One cross shaft raises both arms of a pond crawler's grab together. Measure along it from the machine's middle plane, left positive.

- It turns in two plain plastic bushes of 6 mm bore, between 26.5 and 30.5 mm on each side.
- A crank, 8 mm thick with a 6 mm bore, sits from 7.2 to 15.2 mm. An M4 set screw in its middle holds it. That screw comes down from above when the arms are level.
- Each arm has a blind 6 mm bore from 30.8 to 49.5 mm. A 2.5 mm spring pin, upright when the arms are level, goes through arm and shaft at ±45 mm.
- The shaft is pushed in from the left, through bushes and crank, before the arms go on.
- A stalled servo puts 3 N m into the crank, shared by the two arms.
- Travel is 55°, in fresh water with grit. Two a year.

The shaft has to slide through two bushes and a crank, so it can have no shoulder: it is one plain diameter from end to end. Bright 303 stainless bar is faced, chamfered and drilled, then ground to 5.95 mm, which leaves 0.05 mm in the 6 mm bores.

It is 98 mm long and so ends 0.5 mm short of the bottom of each arm's bore.

Crank and arms must keep their angle to each other. The crank's set screw lands on a milled flat, 8 mm long and 2.5 mm from the axis, so it cannot creep round. The two 2.5 mm cross-holes run square to that flat, which puts screw and pins upright together.

The pins turn the arms with the shaft and keep them from sliding off its ends. With 1.5 N m in each arm, a pin takes 1.5 / 0.00595 = 250 N at each side of the shaft.

CAD program (build123d, mm):

```python
"""Lift shaft. z runs along it, to the left from the machine's middle plane; x points up when the arms are level."""

from collections import namedtuple
from build123d import *

Bush = namedtuple("Bush", "bore outside length flange flange_t")
LIFT_BUSH = Bush(6, 8, 4, 12, 1)
FLAT = 0.5
Servo = namedtuple("Servo", "length width down up axis ears ear_t pitch rows hole spline_d spline_h horn ribbed")
LIFT_SERVO = Servo(40.2, 20.2, 24.3, 12.2, 10.1, 54.4, 2.4, 49.5, (-5, 5), 4.5, 5.9, 4, 14, True)  # standard servo, holes 49.5 x 10, 25-tooth spline
SERVO_COLLAR = 1.2
HORN_CROWN = 1.8
LIFT_SERVO_AT = (146, -4, 75)
LIFT_SHAFT_D, LIFT_SHAFT_Y, CRANK_FLAT_L = 5.95, 49, 8
ARM_PIN_Y = 45
ARM_PIN_D = 2.5
CRANK_T = 8
CUT = Mode.SUBTRACT
FOOT = (Align.CENTER, Align.CENTER, Align.MIN)
FORWARD = (1, 0, 0)
UP = (0, 0, 1)
SIDES = (1, -1)


def block(x0, x1, y0, y1, z0, z1, mode=Mode.ADD):
    with Locations((x0, y0, z0)):
        Box(x1 - x0, y1 - y0, z1 - z0, align=Align.MIN, mode=mode)


def seat(point, axis, x_dir=None):
    """A place whose z points along the axis."""
    return Location(Plane(point, x_dir or (UP if axis[0] else FORWARD), axis))


def boss(points, axis, d, length, mode=Mode.ADD):
    with Locations(*[seat(point, axis) for point in points]):
        Cylinder(d / 2, length, align=FOOT, mode=mode)


def bore(points, axis, d, depth):
    boss(points, axis, d, depth, CUT)


def horn_top(servo):
    return servo.up + SERVO_COLLAR + servo.spline_h + HORN_CROWN


LIFT_LINK_Y = LIFT_SERVO_AT[1] + horn_top(LIFT_SERVO)


def shaft_flat(radius, z0, z1):
    block(radius - FLAT, radius + 1, -radius, radius, z0, z1, CUT)


CRANK_Y = LIFT_LINK_Y - CRANK_T / 2
CRANK_FLAT = (CRANK_Y - CRANK_FLAT_L / 2, CRANK_Y + CRANK_FLAT_L / 2)

with BuildPart() as shaft:
    Cylinder(LIFT_SHAFT_D / 2, 2 * LIFT_SHAFT_Y)
    chamfer(shaft.edges().filter_by(GeomType.CIRCLE), 0.3)
    shaft_flat(LIFT_BUSH.bore / 2, *CRANK_FLAT)
    bore([(-LIFT_BUSH.bore / 2, 0, s * ARM_PIN_Y) for s in SIDES], FORWARD, ARM_PIN_D, LIFT_BUSH.bore)

result = shaft.part
```
